This part turns a toy beetle's shaking into a forward creep, and also gives it its two long hind legs, which must not touch the ground.

- Datum: nose tip on the body seam, y to the tail, z up; mm. The ground is 8.5 below the nose, and the body rises 5.5° toward the tail.
- Belly floor: two rows of five slots, 2.6 wide, at x ±6.1. The first runs from y 10.7 to 15.1; pitch 6.
- Belly supports at z −1.3, with 2 mm pegs at (0, 13.9), (±9.2, 26.2) and (0, 39.7).
- Clamping faces above, at z 0.1: 3.8 across at the side and rear pegs, 1.6 across at (±6.1, 33.9). At the front peg another part rests at z −0.3.
- Flank notches, 1.7 wide, at (±14.5, 29.6), z −0.8.
- Keep clear for the motor: x ±3.5, y 22.6 to 35.5.
- The toy weighs 7 g and is shaken with 0.145 N, 83 times a second.
- Fitted by hand from above; 200,000 a year.

Ten slots invite ten feet, but fitting them singly would take two million insertions a year. One injection moulding in black TPE, about Shore A 70, carries them all.

Each foot is 2 mm thick and takes about 7 mN at rest. It curves back on a 13 mm radius to lean 36° from the vertical at the tip, so a downward push bends it backward and it springs forward when released. The 1.8 mm sweep still passes straight down through the slot. Rear feet are longer, because the body rises.

The feet hang from a flat frame 1 mm thick, open in the middle for the motor. Collars 0.6 mm high bring it to 1.6 mm where there is 1.4 mm of room, so it is squeezed by 0.2 mm.

Curved feet can't be drawn straight down. Each row lies in one plane, where a slide parts it. The hind legs leave at 1.6 mm thick, droop by 22° and end about 2.6 mm above the ground.

The part in CadQuery (millimetres):

```python
"""Leg carrier."""

import math
import cadquery as cq

NOSE_HEIGHT = 8.5  # the seam above the floor, at the nose
STANCE = 5.5  # the seam rises toward the tail, degrees
FORE_Z = 0.2
HIND_LEG = [(10.5, 26.6, 0.8), (12.2, 27.9, 1.5), (13.7, 29, 1.6), (15.2, 30.2, 1.6), (16.4, 31.6, 1.55), (17.1, 33.6, 1.5),
            (17.5, 37, 1.45), (18, 40.6, 1.35), (18.6, 44.6, 1.15), (19.2, 48.6, 0.95), (19.5, 55.2, 0.7)]
HIND_KNEE, HIND_DROOP = 30.3, 22  # behind this y the hind legs slope down from the seam, degrees
FEET, FOOT_X, FOOT_PITCH, FIRST_FOOT_Y = 5, 6.1, 6, 12
FOOT_D, FOOT_BEND_R, FOOT_LEAN = 2, 13, 36  # lean at the tip, from the vertical
WEB = 1
RAIL_WIDTH, FRAME_FROM, FRAME_TO, FRAME_BAR = 2.6, 10.7, 42.2, 5
EYE_OUTER = 4.8
COLLAR = 0.6
PEG_D = 2
PEG_PLAY = 0.1
SOCKET_D = 3.8
FRONT_PEG, SIDE_PEG, REAR_PEG = (0, 13.9), (9.2, 26.2), (0, 39.7)
REST_SPAN = 2.2
CARRIER_Z = FORE_Z - WEB
CARRIER_TOP = CARRIER_Z + WEB / 2
FOOT_YS = [FIRST_FOOT_Y + k * FOOT_PITCH for k in range(FEET)]
FOOT_ARC = FOOT_LEAN - STANCE
FOOT_SWEEP = FOOT_BEND_R * (1 - math.cos(math.radians(FOOT_ARC)))
REST_YS = [y + (FOOT_PITCH + FOOT_SWEEP) / 2 for y in FOOT_YS[:-1]]
PEGS = [FRONT_PEG, *[(side * SIDE_PEG[0], SIDE_PEG[1]) for side in (1, -1)], REAR_PEG]  # x, y of each belly peg


def faired(knots, values):
    """A batten through the values: gives the value at any place between the knots."""
    steps = [b - a for a, b in zip(knots, knots[1:])]
    slopes = [(b - a) / step for a, b, step in zip(values, values[1:], steps)]
    bends = [0] * len(knots)
    for _ in range(40):
        for i in range(1, len(knots) - 1):
            bends[i] = (3 * (slopes[i] - slopes[i - 1]) - (steps[i - 1] * bends[i - 1] + steps[i] * bends[i + 1]) / 2) / (steps[i - 1] + steps[i])

    def value(place):
        i = min(max(sum(knot <= place for knot in knots) - 1, 0), len(steps) - 1)
        run = place - knots[i]
        return values[i] + run * (slopes[i] - (steps[i] - run) * (bends[i] * (2 - run / steps[i]) + bends[i + 1] * (1 + run / steps[i])) / 6)

    return value


def both_sides(part):
    return part.mirror("YZ", union=True)


def hind_z(y):
    return CARRIER_Z - max(y - HIND_KNEE, 0) * math.tan(math.radians(HIND_DROOP))


def rod(rows, height):
    """A round, tapering leg through its rows, with a rounded tip. height: z at a given y."""
    runs = [0]
    for a, b in zip(rows, rows[1:]):
        runs.append(runs[-1] + math.dist(a[:2], b[:2]))
    x, y, d = (faired(runs, [row[k] for row in rows]) for k in range(3))
    z = faired(runs, [height(row[1]) for row in rows])
    centre = lambda run: cq.Vector(x(run), y(run), z(run))
    count = round(runs[-1] / 0.9)
    rings = []
    for k in range(count + 1):
        run = runs[-1] * k / count
        ahead = (centre(run + 0.01) - centre(run - 0.01)).normalized()
        plane = cq.Plane(origin=centre(run), xDir=ahead.cross(cq.Vector(0, 0, 1)).cross(ahead), normal=ahead)
        rings.append((plane, d(run) / 2))
    leg = cq.Solid.makeLoft([cq.Workplane(plane).circle(radius).val() for plane, radius in rings])
    plane, radius = rings[-1]
    return cq.Workplane(obj=leg).union(cq.Workplane(plane).sphere(radius, angle1=0, angle2=90))


def foot(y):
    """One foot under the left rail: straight at first, then swept back to a ball end that stands on the floor."""
    stance = math.radians(STANCE)
    tip_z = (FOOT_D / 2 - NOSE_HEIGHT - (y + FOOT_SWEEP) * math.sin(stance)) / math.cos(stance)
    knee = (y, tip_z + FOOT_BEND_R * math.sin(math.radians(FOOT_ARC)))
    arc = math.radians(FOOT_ARC) + FOOT_D / 2 / FOOT_BEND_R
    middle, end = [(y + FOOT_BEND_R * (1 - math.cos(a)), knee[1] - FOOT_BEND_R * math.sin(a)) for a in (arc / 2, arc)]
    path = (
        cq.Workplane("YZ", origin=(FOOT_X, 0, 0))
        .moveTo(y, CARRIER_Z)
        .lineTo(*knee)
        .threePointArc(middle, end)
    )
    return (
        cq.Workplane("XY", origin=(FOOT_X, y, CARRIER_Z))
        .circle(FOOT_D / 2)
        .sweep(path)
        .faces("%PLANE").faces("<Z").edges()
        .fillet(0.47 * FOOT_D)
    )


def make_leg_carrier():
    """A flat frame with the ten feet under its rails and the two hind legs."""
    width, length = 2 * FOOT_X + RAIL_WIDTH, FRAME_TO - FRAME_FROM
    ear = SIDE_PEG[0] + (WEB - width) / 2
    middle = (0, FRAME_FROM + length / 2, CARRIER_Z)
    window = (
        cq.Workplane("XY", origin=middle)
        .box(width - 2 * RAIL_WIDTH, length - 2 * FRAME_BAR, WEB)
        .edges("|Z").fillet(RAIL_WIDTH / 2)
    )
    ears = (  # the ears stand straight out from the rails
        cq.Workplane("XY", origin=(0, 0, CARRIER_Z))
        .pushPoints([(side * (width + ear) / 2, SIDE_PEG[1]) for side in (1, -1)])
        .slot2D(ear + EYE_OUTER, EYE_OUTER)
        .extrude(WEB / 2, both=True)
    )
    collars = (
        cq.Workplane("XY", origin=(0, 0, CARRIER_TOP))
        .pushPoints(PEGS[1:])
        .circle(SOCKET_D / 2)
        .pushPoints([(side * FOOT_X, REST_YS[-1]) for side in (1, -1)])
        .circle(REST_SPAN / 2)
        .extrude(COLLAR)
    )
    holes = (
        cq.Workplane("XY", origin=(0, 0, CARRIER_Z))
        .pushPoints(PEGS)
        .circle((PEG_D + 2 * PEG_PLAY) / 2)
        .extrude(WEB + COLLAR, both=True)
    )
    carrier = (
        cq.Workplane("XY", origin=middle)
        .box(width, length, WEB)
        .edges("|Z").fillet(RAIL_WIDTH / 2)
        .cut(window)
        .union(ears)
        .union(collars)
        .cut(holes)
    )
    for y in FOOT_YS:
        carrier = carrier.union(both_sides(foot(y)))
    return carrier.union(both_sides(rod(HIND_LEG, hind_z)))


result = make_leg_carrier()
```
